- Covers the valves and electronics behind a vacuum gripper's body; IP40, 0 to 50 °C.
- Datum: centre of the body's flat rear face, 75 × 25 mm; y across, v up, depth outward, in mm.
- Inside, centred: control block 70.2 × 19.6, to depth 8; board 67 × 18.5, from depth 23 to 24.6, with screw heads to 27.1. Both have notched corners, clear beyond y = ±31, v = ±6.
- Screws: four M2.5 × 35 cap screws at y = ±33, v = ±8, into threads 8.4 deep. Heads 4.5 wide, to be sunk.
- Three press-in light pipes, 3 diameter with 3.7 heads, at y = −7.5, 0 and 7.5, v = 6.5, over the board's lights.
- An NFC coil on the board is read through the end.
- A connector above limits the height to v = 12.5; depth up to 36.
- 1,000 a year.

NFC has to pass through the end, which rules out metal, and 1,000 a year carries one simple mould. The housing is moulded in PC-ABS with 2 mm walls and parts at its rim, without slides.

It is 75 × 24.6 mm at the rim and 32.25 mm deep. Draft is 0.7° on the short sides and 1.5° on the long ones. At the board's far face the room is still 19.3 mm high, which leaves 0.4 mm above and below the board.

Four corner bosses carry the screws. They end 1.35 mm short of the board, and the screws run on through the notches of board and block. The heads seat at a depth of 27.55 mm, so a 35 mm screw reaches 7.45 mm into its thread. The heads lie below the outer face, which is bowed to a radius of 360 mm.

The light pipes press into 2.92 mm holes, and their heads lie in 3.8 mm recesses. Inside edges at the end and bosses have 0.5 mm fillets.

The model, in build123d:

```python
"""Housing."""

from math import radians, tan
from build123d import *

BODY_R = 37.5
FLANGE_R = 37.75
BACK = FLANGE_R  # wrist axis to the flat rear face
HOUSING_END, HOUSING_BOW, HOUSING_H, HOUSING_WALL = 70, 360, 24.6, 2
HOUSING_DRAFT, HOUSING_CORNER, HOUSING_EDGE, HOUSING_FILLET = (0.7, 1.5), 1.8, 1.5, 0.5
HOUSING_SCREWS = [(y, v) for y in (-33, 33) for v in (-8, 8)]
HOUSING_SINK_D = 5
HOUSING_SCREW_HOLE = 2.8
HOUSING_SEAT = 65.3
HOUSING_BOSS = 63.7
HOUSING_BOSS_R = 3.4
LIGHTS = [(y, 6.5) for y in (-7.5, 0, 7.5)]
LIGHT_D = 3
LIGHT_HEAD_D = 3.7
LIGHT_SEAT = 69.3
MINI = (Align.CENTER, Align.CENTER, Align.MIN)
MAXI = (Align.CENTER, Align.CENTER, Align.MAX)


def up(points, z):
    return [Location((x, y, z)) for x, y in points]


def housing_form(wall=0):
    """The housing's outside, or with wall the room in it. Its z runs from the rim to the bowed end; x is across, y up."""
    depth = HOUSING_END - BACK
    with BuildPart() as form:
        for z in (0, depth + 1):
            with BuildSketch(Plane.XY.offset(z)):
                RectangleRounded(2 * (BODY_R - wall - z * tan(radians(HOUSING_DRAFT[0]))), HOUSING_H - 2 * (wall + z * tan(radians(HOUSING_DRAFT[1]))),
                                 HOUSING_CORNER - wall / 3)
        loft(ruled=True)
        with Locations((0, 0, depth - HOUSING_BOW)):
            Cylinder(HOUSING_BOW - wall, 2 * HOUSING_H, rotation=(90, 0, 0), mode=Mode.INTERSECT)
        if not wall:
            fillet(form.faces().sort_by(Axis.Z)[-1].edges(), HOUSING_EDGE)
    return form.part


def is_sharp(solid, edge):
    a, b = [face.normal_at(edge @ 0.5) for face in solid.faces() if edge in face.edges()]
    return a.get_angle(b) > 20


def housing_room():
    """What the mould's core fills: the room, less the four screw bosses."""
    with BuildPart() as room:
        add(housing_form(HOUSING_WALL))
        with BuildSketch(Plane.XY.offset(HOUSING_BOSS - BACK)):
            with Locations(*[(y + y / abs(y) * 2, v + v / abs(v) * 2) for y, v in HOUSING_SCREWS]):
                RectangleRounded(2 * HOUSING_BOSS_R + 4, 2 * HOUSING_BOSS_R + 4, HOUSING_BOSS_R)
        extrude(amount=6, taper=-1, mode=Mode.SUBTRACT)
        fillet([e for e in room.edges() if e.bounding_box().min.Z > HOUSING_BOSS - BACK - 0.01 and is_sharp(room.part, e)], HOUSING_FILLET)
    return room.part


with BuildPart() as housing:
    add(housing_form())
    add(housing_room(), mode=Mode.SUBTRACT)
    with Locations(*up(HOUSING_SCREWS, HOUSING_SEAT - BACK)):
        Cone(HOUSING_SINK_D / 2, HOUSING_SINK_D / 2 + 0.1, 5, align=MINI, mode=Mode.SUBTRACT)
        Cylinder(HOUSING_SCREW_HOLE / 2, HOUSING_SEAT - HOUSING_BOSS + HOUSING_FILLET, align=MAXI, mode=Mode.SUBTRACT)
    with Locations(*up(LIGHTS, LIGHT_SEAT - BACK)):
        Cylinder(LIGHT_HEAD_D / 2 + 0.05, 2, align=MINI, mode=Mode.SUBTRACT)
        Cylinder(LIGHT_D / 2 - 0.04, 3, align=MAXI, mode=Mode.SUBTRACT)

result = housing.part
```
